- Back and sides of a robot's control cabinet, IP54, hung on a column 180 mm wide.
- Datum: middle of the back, on the column's face; heights up, depth outward.
- Column threads: four M8, at heights ±255 and 55 mm to either side. Their bolts also clamp the device plate, 546 mm high and 530 wide, which goes in from the front.
- Roof and floor plates, 600 mm wide and 260 deep, are welded on, 600 mm apart.
- Lid: a foam seal and eight M5 screws, 286 mm to either side, at heights ±90 and ±270.
- Devices in one side (height/depth, hole): −200/190, 40 mm; −80/190, 22.5; 170/130, 116; −140/60 and 0/60, 12. In the other: −170/150, 116.
- Each device has an M4 screw above and below its hole, at 33, 33, 73, 58, 48 and 73 mm.
- Cabinet with contents: about 50 kg.
- 200 a year.

Back, sides and front edges come from one sheet, so the only seams to weld tight are those at roof and floor. It is 2 mm DC01, laser-cut with all its holes and bent four times into a C, 600 mm wide and 260 deep.

The heavy devices hang on their own plate. The four M8 bolts clamp that plate through the back to the column, so the shell carries little more than itself, the lid and what sits in its walls. That is why 2 mm is enough. Around the bolts' four 9 mm holes the back only lies steel on steel against the column, which doesn't keep out the splashing water of IP54. So each hole gets a ring of sealant, between back and column, before the cabinet is hung, and the bolts are tightened while it is soft.

At the front both sides turn inward by 25 mm. These lips stiffen the free edges, give the foam a flat seat and hold the lid's blind nuts, in 6.4 mm holes 14 mm from the outer edge. Blind nuts keep the screw holes tight. Between the lips 550 mm stays open, so the 530 mm plate passes straight in.

The part in build123d (millimetres):

```python
"""Cabinet shell. Its origin is the middle of the back, on the column's face; x points up, y to the left as seen from the front, z outward."""

import math
import re
from typing import NamedTuple
from build123d import *

X = (1, 0, 0)
Z = (0, 0, 1)
MINUS_X = (-1, 0, 0)
MINUS_Z = (0, 0, -1)
CUT = Mode.SUBTRACT
STANDING = (Align.CENTER, Align.CENTER, Align.MIN)
PITCH = {3: 0.5, 4: 0.7, 5: 0.8, 6: 1, 8: 1.25, 10: 1.5, 12: 1.75, 24: 3}
CORE = {3: 2.5, 4: 3.3, 5: 4.2, 6: 5, 8: 6.8, 10: 8.5, 12: 10.2, 24: 21}
CLEARANCE = {3: 3.4, 4: 4.5, 4.2: 4.8, 5: 5.5, 6: 6.6, 8: 9, 10: 11, 12: 13.5, 24: 25}
COUNTERBORE = {4: 8, 4.2: 9, 5: 10, 6: 11, 8: 15, 10: 17.5}
LEAD_IN = 0.5
PRESS = 0.02


class Bore(NamedTuple):
    """A set of like holes in one face of a piece. kind: drill, sink (counterbore), tap, ream or bore."""
    kind: str
    d: float
    depth: float
    way: tuple
    points: list
    through: bool = True
    pitch: float = 0
    pilot: float = 0  # how far the drill runs on below a blind reamed hole


def frame(origin, x_dir=X, z_dir=Z):
    return Plane(origin=origin, x_dir=x_dir, z_dir=z_dir).location


def pointing(origin, way):
    return Plane(origin=origin, z_dir=way).location


def point(at, p):
    return tuple(round(v, 4) + 0.0 for v in (at * Pos(*p)).position)


def heading(at, way):
    return tuple(round(v, 6) + 0.0 for v in (at * Pos(*way)).position - at.position)


def grid(xs, ys, z=0):
    return [(x, y, z) for x in xs for y in ys]


def both(v):
    return -v, v


def row(first, pitch, count):
    return [first + k * pitch for k in range(count)]


def centred_row(pitch, count):
    return row(-pitch * (count - 1) / 2, pitch, count)


class Screws(NamedTuple):
    """A hole series: the screws of one joint, with the holes of the pieces on both sides of its face."""
    size: str
    at: Location
    points: list  # on the joint's face
    way: tuple
    grip: float  # from under the head to that face
    sink: float = 0

    @property
    def d(self):
        return float(re.findall(r"[\d.]+", self.size.split()[1])[0])

    @property
    def length(self):
        return float(self.size.rpartition("x")[2])

    def seen(self, piece, back=0):
        to = piece.inverse() * self.at
        return heading(to, self.way), [point(to, Vector(p) - Vector(self.way) * back) for p in self.points]

    def heads(self, back=None):
        way, points = self.seen(Location(), self.grip if back is None else back)
        return [pointing(p, -Vector(way)) for p in points]

    def nuts(self, sheet):
        """Their places behind a sheet on the far side of the face."""
        return [at * frame((0, 0, 0), X, MINUS_Z) for at in self.heads(-sheet)]

    def passage(self, piece, sheet):
        return [Bore("drill", CLEARANCE[self.d], sheet, *self.seen(piece))]

    def clearance(self, piece, thickness=None, back=None):
        back = self.grip + self.sink if back is None else back
        holes = [Bore("drill", CLEARANCE[self.d], thickness or back, *self.seen(piece, back))]
        if back > self.grip and self.sink:
            holes.append(Bore("sink", COUNTERBORE[self.d], self.sink, *self.seen(piece, back), False))
        return holes

    def threads(self, piece, wall=0):
        return [Bore("tap", self.d, wall or math.ceil(self.length - self.grip + 2 * PITCH[self.d]), *self.seen(piece), bool(wall))]

    def reamed(self, piece, side, pilot=1):
        """Dowel holes: side 1 in the piece that the dowels are pressed into, -1 in the piece that is put over them."""
        way, points = self.seen(piece)
        return [Bore("ream", self.d - side * PRESS, self.length / 2 + (side < 0), tuple(side * v + 0.0 for v in way), points, False, pilot=pilot)]


def drill(holes):
    """Cuts a table of holes into the part that is being built."""
    for h in holes:
        with Locations(*[pointing(p, h.way) for p in h.points]):
            Cylinder(h.d / 2, h.depth, align=STANDING, mode=CUT)
            if h.kind == "tap" and not h.through:
                Cylinder(CORE[h.d] / 2, h.depth + 2 * PITCH[h.d], align=STANDING, mode=CUT)
            if h.pilot:
                Cylinder(h.d / 2 - 0.1, h.depth + h.pilot, align=STANDING, mode=CUT)
            if h.kind == "bore":
                Cone(h.d / 2 + LEAD_IN, h.d / 2, LEAD_IN, align=STANDING, mode=CUT)


def outline(*corners):
    """A polygon; a third number rounds that corner."""
    if sum(a[0] * b[1] - b[0] * a[1] for a, b in zip(corners, corners[1:] + corners[:1])) < 0:
        corners = corners[::-1]
    with BuildSketch() as sketch:
        Polygon(*[c[:2] for c in corners], align=None)
        for radius in {c[2] for c in corners if len(c) > 2}:
            fillet([v for v in sketch.vertices() if any(len(c) > 2 and c[2] == radius and math.dist(c[:2], (v.X, v.Y)) < 1e-4 for c in corners)], radius)
    return sketch.sketch


def rectangle(xs, ys, radius=0):
    return outline(*[(x, y, radius)[:3 if radius else 2] for x, y in ((xs[0], ys[0]), (xs[1], ys[0]), (xs[1], ys[1]), (xs[0], ys[1]))])


class Fold(NamedTuple):
    """Bent sheet: its underside as a line in (y, z), with the metal to the left of it, drawn along x."""
    line: list
    thickness: float
    radius: float

    def section(self):
        points = [Vector(*p) for p in self.line]
        lefts = [Vector(a.Y - b.Y, b.X - a.X).normalized() for a, b in zip(points, points[1:])]
        under, over = [], []
        for k, p in enumerate(points):
            a, b = lefts[max(k - 1, 0)], lefts[min(k, len(lefts) - 1)]
            q = p + (a + b) * (self.thickness / (1 + a.dot(b)))
            radii = (self.radius + self.thickness, self.radius)[::1 if a.cross(b).Z > 0 else -1]
            bent = 3 if 0 < k < len(lefts) else 2
            under.append((p.X, p.Y, radii[0])[:bent])
            over.append((q.X, q.Y, radii[1])[:bent])
        return Plane.YZ * outline(*under, *over[::-1])


SPAN = 3570
COLUMN = 180
TAB_T = 4
CABINET = 600
CABINET_D = 260
CABINET_T = 2
CABINET_LIP = 25
CABINET_Z = 1850
PANEL_T = 5
LID_GAP = 3
CABINET_AT = frame((-COLUMN / 2, SPAN, CABINET_Z), Z, MINUS_X)
HALF = CABINET / 2
SHELL = Fold([(CABINET_LIP - HALF, CABINET_D), (-HALF, CABINET_D), (-HALF, 0), (HALF, 0), (HALF, CABINET_D), (HALF - CABINET_LIP, CABINET_D)], CABINET_T, CABINET_T)
PANEL_AT, GASKET_AT, LID_AT = (CABINET_AT * Pos(0, 0, z) for z in (CABINET_T, CABINET_D, CABINET_D + LID_GAP))
CABINET_BOLTS = Screws("ISO4017 M8x16", CABINET_AT, grid(both(255), both(55)), MINUS_Z, CABINET_T + PANEL_T)
LID_PITCH, LID_EDGE = 180, HALF - 14
LID_SCREWS = [Screws("ISO7380 M5x12", GASKET_AT, points, MINUS_Z, LID_GAP + CABINET_T)  # into shell, roof and floor
              for points in (grid(centred_row(LID_PITCH, 4), both(LID_EDGE)), grid([LID_EDGE], both(LID_PITCH / 2)), grid([-LID_EDGE], both(LID_PITCH / 2)))]


class WallUnit(NamedTuple):
    """A bought device in a wall of the cabinet: its flange, the round hole or the cut-out behind it, its place and, if it has four screws, their spacing."""
    flange: tuple
    hole: float | tuple
    at: Location
    spacing: tuple = ()

    def screws(self):
        points = grid(*[both(v / 2) for v in self.spacing]) if self.spacing else grid(both(self.flange[0] / 2 - 7), [0])
        return Screws("ISO7380 M4x12", self.at, points, MINUS_Z, TAB_T)

    def cut_out(self, play=0):
        return rectangle(*[both(v / 2 - play) for v in self.hole], 2)


def on_side(side, x, z):
    return CABINET_AT * frame((x, side * HALF, z), X, (0, side, 0))


SIDE_UNITS = {"Main switch": WallUnit((80, 64), 40, on_side(1, -200, 190)), "Stop button": WallUnit((80, 64), 22.5, on_side(1, -80, 190)),
              "Exit filter": WallUnit((160, 150), 116, on_side(1, 170, 130)), "Filter fan": WallUnit((160, 150), 116, on_side(-1, -170, 150)),
              "Air regulator": WallUnit((130, 50), 12, on_side(1, -140, 60)), "Dump valve": WallUnit((110, 50), 12, on_side(1, 0, 60))}
CLINCH_HOLE = 6.4


def wall_holes(units, lid_screws, piece):
    places = [(unit.hole, piece.inverse() * unit.at) for unit in units.values() if not unit.spacing]
    return ([Bore("drill", d, CABINET_T, heading(at, MINUS_Z), [point(at, (0, 0, 0))]) for d, at in places] + [h for unit in units.values() for h in unit.screws().passage(piece, CABINET_T)]
            + [Bore("drill", CLINCH_HOLE, CABINET_T, *lid_screws.seen(piece))])


with BuildPart() as shell:
    extrude(SHELL.section(), HALF, both=True)
    drill(wall_holes(SIDE_UNITS, LID_SCREWS[0], CABINET_AT) + CABINET_BOLTS.clearance(CABINET_AT, back=CABINET_T))  # the bolts' holes are ringed with sealant on the column's side

result = shell.part
```
